- Holds one pivot of a 1.4 kg cabinet door, its centre of mass 190 mm from the pivot. Pulled against its open stop, the door loads a lower pivot sideways with about 100 N. One pattern for all four places; 400 a year.
- Datum: the pivot's axis, and the block's end away from the door.
- The pin is 4 x 16 and must come out for service.
- The door bears 6.8 mm from the datum end, washer of 0.8 included. Its front is 5 in front of the axis, and its notch leaves 9 mm round it.
- The block fills the gap between a steel frame, 13 behind the axis, and a sheet cheek, 35 behind. The frame is 2 thick and begins 6.5 from the datum end; whatever reaches forward to the door must pass its edge there.
- M3 studs from the frame cross that gap on the axis's line, 13 and 24 from the datum end.
- At the lower pair, a rail butts against the side, 6 from the axis. Its two M3 screws cross 19.5 and 29.5 behind the axis, 8 from the datum end.
- Acid vapour.

The overhanging door gives 14 x 0.19 = 2.7 N m, or about 10 N sideways on two pivots some 280 mm apart. The 100 N at the open stop matters more: about 5.4 mm beyond the nose, it bends the pin with 540/6.3 = 86 MPa. Steel bears that, so the fits settle the shape.

The body is 12 wide and 30 high, and fills the 22 mm between frame and cheek. The studs clamp it there as a spacer. A nose 6 mm thick runs forward into the door's notch, and its front corners are rounded at R4.

The pin's hole is reamed to 4.02, so the pin slides in, and an M3 set screw from the front holds it. With the plinth and hood off, the door can then come off without loosening the frame. All four blocks have the rail's cross holes, although only two use them; one pattern is simpler to make and stock. I mill it from aluminium bar and anodise it against the vapour.

The model, in FreeCAD:

```python
"""Hinge block."""

import FreeCAD as App
import Part
from FreeCAD import Vector

RIGHT = Vector(1, 0, 0)
BACK = Vector(0, 1, 0)
FRONT = Vector(0, -1, 0)
DOWN = Vector(0, 0, -1)


def pair(middle, distance):
    return [middle - distance / 2, middle + distance / 2]


def grid(xs, ys, zs):
    """Every point that the three values, or lists of values, make."""
    xs, ys, zs = (v if isinstance(v, (list, tuple)) else [v] for v in (xs, ys, zs))
    return [Vector(x, y, z) for x in xs for y in ys for z in zs]


def placed(place, points):
    """The points of a placed piece in the frame that place is given in."""
    return [place.multVec(p) for p in points]


def shifted(points, way, distance):
    return [p + way * distance for p in points]


SILL = 90
LIP = 377
DOOR_Y = 15
DOOR_Z = (SILL + LIP) / 2
FRAME_Y = 31
FRAME_T = 2
CHEEK_Y = 55
PIVOT_X, PIVOT_Y, PIVOT_D = 365, 20, 4
HINGE_W, HINGE_H, HINGE_NOSE, HINGE_SPAN, HINGE_STUDS = 12, 30, 6, 286, (13, 24)
HINGES = [
    App.Placement(Vector(x, PIVOT_Y, DOOR_Z), App.Rotation(Vector(0, 1, 0), turn))
    * App.Placement(Vector(0, 0, -HINGE_SPAN / 2), App.Rotation())
    for x in (PIVOT_X, -PIVOT_X)
    for turn in (0, 180)
]
STAY_RAIL_Y = 44.5
STAY_RAIL_Z = 95
STAY_RAIL_SCREWS = grid(0, pair(STAY_RAIL_Y, 10), STAY_RAIL_Z + 3.5)
CLEAR = {1.6: 1.8, 3: 3.4, 4: 4.5, 5: 5.5, 6: 6.6}
SLIP = 0.02


def block(xs, ys, zs):
    """A box between two x, two y and two z."""
    return Part.makeBox(xs[1] - xs[0], ys[1] - ys[0], zs[1] - zs[0], Vector(xs[0], ys[0], zs[0]))


def holes(points, way, d, depth):
    """Holes from points on a face that looks along way."""
    return [Part.makeCylinder(d / 2, depth, p, way * -1) for p in points]


PIVOT_SCREW = Vector(0, DOOR_Y - PIVOT_Y, HINGE_NOSE / 2)

front, rear = FRAME_Y + FRAME_T - PIVOT_Y, CHEEK_Y - PIVOT_Y
hinge = block(pair(0, HINGE_W), (DOOR_Y - PIVOT_Y, rear), (0, HINGE_NOSE))
nose_edges = [
    e for e in hinge.Edges
    if abs(e.CenterOfMass.y - (DOOR_Y - PIVOT_Y)) < 1e-3 and abs(e.CenterOfMass.z - HINGE_NOSE / 2) < 1e-3
]
hinge = hinge.makeFillet(4, nose_edges)
hinge = hinge.fuse(block(pair(0, HINGE_W), (front, rear), (0, HINGE_H))).removeSplitter()

cuts = holes(grid(0, rear, HINGE_STUDS), BACK, CLEAR[3] + 0.2, rear - front)
cuts += holes([Vector(0, 0, 0)], DOWN, PIVOT_D + SLIP, HINGE_NOSE)
cuts += holes([PIVOT_SCREW], FRONT, 3, PIVOT_Y - DOOR_Y)
cuts += holes(placed(HINGES[0].inverse(), shifted(STAY_RAIL_SCREWS, RIGHT, PIVOT_X + HINGE_W / 2)), RIGHT, CLEAR[3], HINGE_W)
for hole in cuts:
    hinge = hinge.cut(hole)

result = hinge.removeSplitter()
Part.show(result)
```
